- Carries a pneumatic wheel on the drive shaft of an outdoor robot and passes on the torque.
- Datum: the shaft's shoulder, z = 0, outward positive.
- Shaft: 20 mm stub, 47 mm long. A 6 × 6 × 32 mm key is centred at z = 23 and stands 2.5 mm out of the shaft. An M8 end screw with a 23 mm washer pulls the part onto the shoulder.
- Wheel: steel disc 5 mm thick, mid-plane at z = 11.5, bore 36.3 mm, four 9 mm holes on a 60 mm circle for M8 × 16 bolts with 1.6 mm washers. The disc is flat out to 85 mm diameter.
- A fixed bearing housing ends 2 mm behind z = 0.
- Loads: 50 N·m peak, 620 N of weight at the wheel's mid-plane.
- Splash water with de-icing salt.
- 10 a year.

Everything here has to run true to the bore, so boss, flange and bore are turned in one chucking. The keyway is broached afterwards. Stainless 303 cuts freely; even passivated it may pit in salt splash, which a part this thick can bear.

The flange is 9 mm thick, which puts its face against the disc at z = 9 and gives each M8 bolt a full diameter of thread. The bolts end 0.4 mm behind it, inside the 2 mm gap. Its 80 mm diameter stays on the flat of the disc. The 36 mm boss centres the wheel with 0.3 mm of play.

The boss is 48 mm long, 1 mm more than the stub, so the end washer clamps the hub and not the shaft. That length also covers the whole key: 50 N·m at 10 mm radius is 5,000 N, on 26 × 2.5 mm of flank 77 MPa.

The part in CadQuery (millimetres):

```python
"""Hub."""

import math
import cadquery as cq

LEAD_IN = 0.5
WHEEL_PCD = 60
HUB_D, HUB_FLANGE, HUB_FLANGE_T, HUB_L = 36, 80, 9, 48
STUB_D = 20
HUB_KEY = (6, 32, 3.5, 2.8)


def ring(pcd, first=45):
    """Four points on a bolt circle."""
    return [(pcd / 2 * math.cos(math.radians(first + 90 * k)), pcd / 2 * math.sin(math.radians(first + 90 * k))) for k in range(4)]


def hub_outline():
    c, flange, boss, bore = LEAD_IN, HUB_FLANGE / 2, HUB_D / 2, STUB_D / 2
    outside = [(flange - c, 0), (flange, c), (flange, HUB_FLANGE_T - c), (flange - c, HUB_FLANGE_T), (boss, HUB_FLANGE_T), (boss, HUB_L - 4), (boss - 4, HUB_L)]
    return outside, [(bore + c, 0), (bore, c), (bore, HUB_L)]


outside, bore = hub_outline()
hub = cq.Workplane("XZ").polyline(outside + bore[::-1]).close().revolve(360, (0, 0), (0, 1))
keyway = cq.Workplane("XY").box(STUB_D / 2 + HUB_KEY[3], HUB_KEY[0], HUB_L, centered=(False, True, False))
bolt_holes = cq.Workplane("XY").pushPoints(ring(WHEEL_PCD)).circle(4).extrude(HUB_FLANGE_T)

result = hub.cut(keyway).cut(bolt_holes)
```
